- Lets a lifting hook turn freely under a handle.
- Datum: this part's top, on the axis; heights go down.
- A 10 mm rod comes down through the top and ends at -36.5. On it, a castle nut (16 across flats, -20.5 to -32.5) carries a thrust ball bearing, 10 × 24 × 9 mm, from -11.5 to -20.5. This part rests on the bearing.
- The nut's 2.5 × 16 mm cross pin, at -30, must be fitted and driven out with everything in place.
- The bearing needs grease through an M6 nipple.
- Hook: a bail with 52 mm between its ears and a 12 mm pin, centred near -55, free to rock.
- A fixed nut above, 21 mm over its corners, ends 3.6 mm over the datum.
- Load: 750 N in test.
- 120 a year.

The bearing, nut and hook pin all lie on one axis, so a turned cup, open below, holds them. Its 24.2 mm bore takes the 24 mm bearing and goes straight through to the bottom, which lets bearing and nut in from there. An 11.5 mm thick top with a 10.2 mm eye rests on the bearing.

Outside it is 46 mm, leaving 3 mm to each ear of the bail, and 72 mm long. The hook's pin crosses in a 14 mm hole, loose enough to rock, with 10 mm of steel below it. Each wall is 10.9 mm thick: 750 N / (2 × 10.9 × 12) is about 3 MPa. Plain C45 is ample.

The nipple's M6 hole goes through the wall at -17, where it feeds the gap between the bearing's washers. One hole at -30 for both nipple and pin would not grease the bearing: the grease would enter 9.5 mm below it and run out of the open bottom, since the gap round the washers is only 0.1 mm. So the nut's pin has its own hole at -30, 4 mm wide and straight through both walls: the pin goes in from one side, and a drift from the other pushes it back out, with the nipple in place. The top is coned down to 24 mm over its first 12 mm only, so that the nipple's hexagon, which reaches up to -13, sits on the full diameter.

The model, in CadQuery:

```python
"""Swivel body."""

import cadquery as cq

M6 = 6
SWIVEL_D = 46
SWIVEL_H = 72
SWIVEL_TOP = -18
SWIVEL_SHOULDER = 12  # the nipple's hexagon sits below it
SWIVEL_WALL = 11.5
SWIVEL_BORE = 24.2
SWIVEL_PIN_Z = -73
SHACKLE_PIN_D = 12
SHACKLE_PLAY = 1
SWIVEL_EYE = 10.2
GREASE_Z = -35  # level with the gap between the bearing's washers
NUT_PIN_Z = -48
DRIFT_D = 4

SWIVEL = [(SWIVEL_BORE / 2, 0.5 - SWIVEL_H), (SWIVEL_BORE / 2 + 0.5, -SWIVEL_H), (SWIVEL_D / 2 - 1, -SWIVEL_H), (SWIVEL_D / 2, 1 - SWIVEL_H),
          (SWIVEL_D / 2, -SWIVEL_SHOULDER), (12, 0),
          (SWIVEL_EYE / 2, 0), (SWIVEL_EYE / 2, -SWIVEL_WALL), (SWIVEL_BORE / 2, -SWIVEL_WALL)]

body = cq.Workplane("XZ").polyline(SWIVEL).close().revolve(360, (0, 0, 0), (0, 1, 0))

shackle_pin = (
    cq.Workplane("YZ", origin=(0, 0, SWIVEL_PIN_Z - SWIVEL_TOP))
    .circle(SHACKLE_PIN_D / 2 + SHACKLE_PLAY)
    .extrude(SWIVEL_D, both=True)
)

# grease nipple
grease = (
    cq.Workplane("XZ", origin=(0, -SWIVEL_D / 2, GREASE_Z - SWIVEL_TOP))
    .circle(M6 / 2)
    .extrude(-12)
)

# through both walls: the castle nut's pin goes in and is driven out here
nut_pin = (
    cq.Workplane("XZ", origin=(0, 0, NUT_PIN_Z - SWIVEL_TOP))
    .circle(DRIFT_D / 2)
    .extrude(SWIVEL_D, both=True)
)

result = body.cut(shackle_pin).cut(grease).cut(nut_pin)
```
